Left shin frame, knee to ankle. Datum: knee axis; x outward, y back, z up.

- Knee output: face at x 36; 12 mm pilot, six M5 and three 5 mm dowels on 36.
- Inner cheek: joins at x -36.5; two M5 at y ±15, z -70, and a 5 mm dowel between.
- Thigh barrel: radius 58.5, turns 135 degrees between them.
- Ankle drives: 70 across, crosswise; z -114 facing out, z -212 facing in. Fronts at x 21 and -21, six M3 on 63; clamp their 56 mm bearing rings.
- Cranks: hub radius 19.5, tip radius 7.5, 36 between centres; arms from x 25.5 to 31.5 above, -25.5 to -31.5 below; stop them at 58 degrees down, 80 up.
- Ankle: axis z -340, joint 22 wide, needle bearings 14 x 12.
- Covers: M3 at x ±9, z -168, and at x 21, y -33.8, z -160.
- Cable: 7 mm, from the upper drive's plug on the inner side to the lower one's on the outer; crosses between the barrels at about y -18.

Loads: 4.5 kN along the shin, 127 N m at the knee, 31.5 per crank. Grit. 100 a year.

Knee face, two drive seats and the ankle's bores must stay aligned under 4.5 kN, so I make them one piece, milled from a 7075 block about 80 mm thick. A bolted frame would add joints exactly where the load passes.

The outline wraps the knee, two barrels and the ankle. Each barrel has a 70.05 bore and a 2.6 mm wall. A drive slides in from the side opposite its output and seats on a 4 mm ring. The ring's 49 mm bore overlaps the 56 mm bearing ring by 3.5 all round, which clamps it.

The outer cheek is 7 mm thick. A hollow of radius 61 clears the thigh's barrel by 2.5.

At the ankle, each prong with its boss is 14 thick: a 12.5 seat and a 1.5 lip that stops the bearing. Half the landing gives 2,250 / (14 x 12) = 13 MPa on the seat.

Lugs 6 mm high meet the cranks' edges flat. Pockets and slanted slots take weight out between the barrels and above the ankle.

The model, in FreeCAD:

```python
"""Left shank. The upper ankle drive goes in from the inner side and the lower one from the outer; the outer cheek is part of the frame."""

import math
import FreeCAD as App
import Part
from FreeCAD import Vector

SHANK = 340  # knee to ankle
PITCH = {2: 0.4, 2.5: 0.45, 3: 0.5, 4: 0.7, 5: 0.8, 6: 1, 8: 1.25}  # ISO 261 coarse
CLEARANCE = {2: 2.4, 3: 3.4, 4: 4.5, 5: 5.5, 6: 6.6}  # ISO 273 medium
SUNK_HEAD = 2.24  # ISO 10642 head, in diameters
LEAD = 0.4  # lead-in chamfer
TIGHT = 0.03  # interference of a press fit


class LARGE:
    face = 67
    bolt, bolt_circle, pilot = 5, 36, 12
    dowels, dowel_hole = 3, 5.02  # three fitted hard pins carry the peak torque alone, at 2.35 kN each


class ANKLE:
    od = 70
    mount, front_circle = 3, (63, 6, 0)


BOLT_ANGLE = 30
KNEE_REAR = -31
KNEE_FLOOR = 4.5
CHEEK_R, CHEEK_T, CHEEK_SCREW = 30, 7, (15, -70)
CHEEK_OUT, CHEEK_IN = KNEE_REAR + LARGE.face, KNEE_REAR - KNEE_FLOOR - 1
SHANK_X, SHANK_BARREL, SHANK_RING_T, KNEE_ROOM = 21, 37.6, 4, 61
ANKLE_DRIVES = -114, -212
SHANK_SLOTS, SHANK_SLOT_ANGLE = ((-260, 21), (-274, 18.5), (-288, 16)), 22  # z and half length
SHANK_WINDOW = -291, -251  # lightening
SHIN_SCREW, HOOD_SCREW = (9, -168), (-33.8, -160)
ANKLE_R, ANKLE_GAP, ANKLE_SLOT = 15, 22, 40
NEEDLE_BEARING = 10, 14, 10  # HK 1010: bore, outside, length; the ankle's bearings here are HK 1012, 12 long with the same bore and outside
NEEDLE_SEAT = NEEDLE_BEARING[1] - TIGHT
PITCH_LIP = (11, 1.5)
PITCH_BOSS = 24
CRANK = 36
CRANK_TIP, CRANK_ARM = 7.5, 6  # radius, thickness
CRANK_STOPS, STOP_LUG = (-58, 80), (21.5, 25.5, 6)  # lugs on the shank stop each crank 19 degrees or more short of dead centre; their ends along its edge, and width
HUB_R = 19.5
SMALL_RING_BORE = 49
X, Y = Vector(1, 0, 0), Vector(0, 1, 0)


def polar(r, angle):
    return Vector(r * math.cos(math.radians(angle)), r * math.sin(math.radians(angle)), 0)


def bolt_circle(d, count=6, start=0, v=0):
    """Points (u, v) on a circle around (0, v)."""
    points = [polar(d / 2, start + 360 * k / count) for k in range(count)]
    return [(p.x, v + p.y) for p in points]


def line(a, b):
    return Part.LineSegment(a, b).toShape()


def arc(a, middle, b):
    return Part.Arc(a, middle, b).toShape()


def outline(*corners):
    """A polygon; (u, v, r) is a corner rounded to r."""
    edges, ends = [], []
    for before, p, after in zip([corners[-1], *corners], corners, [*corners[1:], corners[0]]):
        at = Vector(p[0], p[1], 0)
        a = (Vector(before[0], before[1], 0) - at).normalize()
        b = (Vector(after[0], after[1], 0) - at).normalize()
        half, r = a.getAngle(b) / 2, p[2] if len(p) > 2 else 0
        middle = at + (a + b).normalize() * (r / math.sin(half) - r) if r else None
        ends.append((at + a * (r / math.tan(half)), middle, at + b * (r / math.tan(half))))
    for (start, middle, end), following in zip(ends, [*ends[1:], ends[0]]):
        if middle is not None:
            edges.append(arc(start, middle, end))
        if (end - following[0]).Length > 1e-6:
            edges.append(line(end, following[0]))
    return Part.Face(Part.Wire(edges))


def belt(*circles):
    """The outline that wraps circles (u, v, r) anticlockwise."""
    spans, edges = [], []
    for (u, v, r), (p, q, s) in zip(circles, [*circles[1:], circles[0]]):
        normal = math.degrees(math.atan2(q - v, p - u) - math.acos((r - s) / math.hypot(p - u, q - v)))
        spans.append((normal, Vector(u, v, 0) + polar(r, normal), Vector(p, q, 0) + polar(s, normal)))
    for (u, v, r), (came, _, start), (goes, end, far) in zip(circles, [spans[-1], *spans], spans):
        turn = (goes - came) % 360
        edges.append(arc(start, Vector(u, v, 0) + polar(r, came + turn / 2), end))
        edges.append(line(end, far))
    return Part.Face(Part.Wire(edges))


def disc(d, u=0, v=0):
    return Part.Face(Part.Wire(Part.makeCircle(d / 2, Vector(u, v, 0))))


def panel(u0, u1, v0, v1, r=0):
    return outline((u0, v0, r), (u1, v0, r), (u1, v1, r), (u0, v1, r))


def slot(a, b, width):
    return belt((a.x, a.y, width / 2), (b.x, b.y, width / 2))


def pocket(u0, u1, r):
    """The room between the barrels from u0 to u1, with the corners that a cutter leaves."""
    edges, walls = [], []
    left, right = (u0, 1), (u1, -1)
    for z, way, sides in ((lower, 1, (left, right)), (upper, -1, (right, left))):
        axis, corners = Vector(0, z, 0), []
        for u, inward in sides:
            cu = u + inward * r
            centre = Vector(cu, z + way * math.sqrt((SHANK_BARREL + r) ** 2 - cu ** 2), 0)
            wall = Vector(u, centre.y, 0)
            touch = centre + (axis - centre).normalize() * r
            middle = centre + ((wall - centre) + (touch - centre)).normalize() * r
            corners.append((wall, middle, touch))
        (wall_a, middle_a, a), (wall_b, middle_b, b) = corners
        crest = axis + ((a - axis) + (b - axis)).normalize() * SHANK_BARREL
        edges.append([arc(wall_a, middle_a, a), arc(a, crest, b), arc(b, middle_b, wall_b)])
        walls += [wall_a, wall_b]
    return Part.Face(Part.Wire([*edges[0], line(walls[1], walls[2]), *edges[1], line(walls[3], walls[0])]))


def prism(axis, a, b, *faces):
    """Extrudes the sketches from a to b along the axis; (u, v) are (y, z) on X and (x, z) on Y."""
    if axis == X:
        place = App.Placement(Vector(min(a, b), 0, 0), App.Rotation(Vector(1, 1, 1), 120))
    else:
        place = App.Placement(Vector(0, max(a, b), 0), App.Rotation(Vector(1, 0, 0), 90))
    solids = []
    for sketch in faces:
        for face in sketch.Faces:
            solid = face.extrude(Vector(0, 0, abs(b - a)))
            solid.Placement = place
            solids.append(solid)
    return solids


def both(points):
    """The points and their mirror images across u = 0."""
    return [(side * u, v) for side in (1, -1) for u, v in points]


def spots(axis, at, points, side=1):
    """Mouths of holes at (u, v) on a face that looks along side x axis."""
    return [(Vector(at, u, v) if axis == X else Vector(u, at, v), axis * side) for u, v in points]


def drilled(places, d, depth, lead=0):
    tools = []
    for mouth, out in places:
        tools.append(Part.makeCylinder(d / 2, depth, mouth, out * -1))
        if lead:
            tools.append(Part.makeCone(d / 2 + lead, d / 2, lead, mouth, out * -1))
    return tools


def tapped(places, d, depth):
    """A thread at its major diameter, with three pitches of tap drill under it."""
    return drilled(places, d, depth) + drilled(places, round(d - PITCH[d], 1), depth + 3 * PITCH[d])


def countersunk(places, d, depth):
    return drilled(places, CLEARANCE[d], depth, (SUNK_HEAD * d - CLEARANCE[d]) / 2)


def output_holes(size, at, thick):
    """The pattern of a link that is thick over a drive's output face: pilot, dowels and six countersunk screws. An output face has its first dowel on +z."""
    tools = drilled(spots(X, at, [(0, 0)], -1), size.pilot, thick, LEAD)
    tools += drilled(spots(X, at, bolt_circle(size.bolt_circle, size.dowels, 90), -1), size.dowel_hole, thick, 0.3)
    tools += countersunk(spots(X, at + thick, bolt_circle(size.bolt_circle, 6, 90 + BOLT_ANGLE)), size.bolt, thick)
    return tools


CHEEK_HOLES = both([CHEEK_SCREW])
SHIN_SEATS = spots(Y, -30, both([SHIN_SCREW]))


def shank_outline():
    barrels = [(0, z, SHANK_BARREL) for z in ANKLE_DRIVES]
    return belt((0, 0, CHEEK_R), *barrels, (0, -SHANK, ANKLE_R), *barrels[::-1])


def stop_lugs(z):
    """Each lies flat on the crank's edge at one end of its swing."""
    (near, far, wide), edge = STOP_LUG, math.degrees(math.acos((HUB_R - CRANK_TIP) / CRANK))
    lugs = []
    for way, stop in zip((-1, 1), CRANK_STOPS):
        foot = Vector(0, z, 0) + polar(HUB_R + wide / 2, stop + way * edge)
        along = stop + way * (edge - 90)
        lugs.append(slot(foot + polar(near, along), foot + polar(far, along), wide))
    return lugs


(upper, lower), x, ring = ANKLE_DRIVES, SHANK_X, SHANK_X + SHANK_RING_T
core = shank_outline().cut(outline((-50, 40), (-50, -40), (15, -40), (39.5, upper), (50, upper), (50, 40))).cut(disc(2 * KNEE_ROOM))
above = panel(-50, 50, -92, 40).cut(disc(94, 8, upper))  # clear of the upper crank

solids = prism(X, -x, x, core)
solids += prism(X, x, ring, core.common(outline((-50, 0), (-50, upper - 38, 38), (50, upper - 38, 38), (50, 0))))
solids += prism(X, ring, CHEEK_OUT, core.common(above))
solids += prism(X, CHEEK_OUT, CHEEK_OUT + CHEEK_T, shank_outline().common(above))
solids += prism(X, CHEEK_IN, -x, core.common(panel(-22, 22, -76, -50, 3)))
solids += prism(X, -ring, -x, disc(2 * SHANK_BARREL - 1, 0, lower))
shank = solids[0].multiFuse(solids[1:]).removeSplitter()

for way, z in zip((1, -1), ANKLE_DRIVES):
    shank = shank.cut(drilled(spots(X, -way * x, [(0, z)], -way), ANKLE.od + 0.05, 2 * x, LEAD))
    shank = shank.cut(prism(X, way * x, way * ring, disc(SMALL_RING_BORE, 0, z)))
    shank = shank.cut(countersunk(spots(X, way * ring, bolt_circle(*ANKLE.front_circle, z), way), ANKLE.mount, SHANK_RING_T))
    shank = shank.fuse(prism(X, way * ring, way * (ring + CRANK_ARM), *stop_lugs(z)))
    shank = shank.fuse(prism(X, way * x, way * ring, disc(PITCH_BOSS, 0, -SHANK)))
shank = shank.removeSplitter()

shank = shank.cut(prism(X, -x, x - 2.5, pocket(-30, 34.5, 5)))
shank = shank.cut(prism(X, 0, x, pocket(-30, -8, 5)))  # the cable's way
shank = shank.cut(prism(X, -x, x, *[slot(Vector(0, z, 0) - polar(half, SHANK_SLOT_ANGLE), Vector(0, z, 0) + polar(half, SHANK_SLOT_ANGLE), 8) for z, half in SHANK_SLOTS]))
shank = shank.cut(prism(Y, -40, 40, *[panel(-ANKLE_GAP / 2, ANKLE_GAP / 2, low, high, 8.5) for low, high in ((-SHANK - 40, ANKLE_SLOT - SHANK), SHANK_WINDOW)]))
for way in (1, -1):
    shank = shank.cut(drilled(spots(X, way * ring, [(0, -SHANK)], way), NEEDLE_SEAT, ring - ANKLE_GAP / 2 - PITCH_LIP[1], LEAD))
shank = shank.cut(prism(X, -x, x, disc(PITCH_LIP[0], 0, -SHANK)))
shank = shank.cut(output_holes(LARGE, CHEEK_OUT, CHEEK_T))
shank = shank.cut(tapped(spots(X, CHEEK_IN, CHEEK_HOLES, -1), 5, 13))
shank = shank.cut(drilled(spots(X, CHEEK_IN, [(0, CHEEK_SCREW[1])], -1), 5, 7, 0.3))
shank = shank.cut(tapped(spots(X, x, [HOOD_SCREW]), 3, 7))
shank = shank.cut(drilled(SHIN_SEATS, CLEARANCE[3], 10))
shank = shank.cut(drilled(spots(Y, SHANK_BARREL, both([SHIN_SCREW])), 6.5, 10))  # the shin screws' and their key's way

result = shank.removeSplitter()
Part.show(result)
```
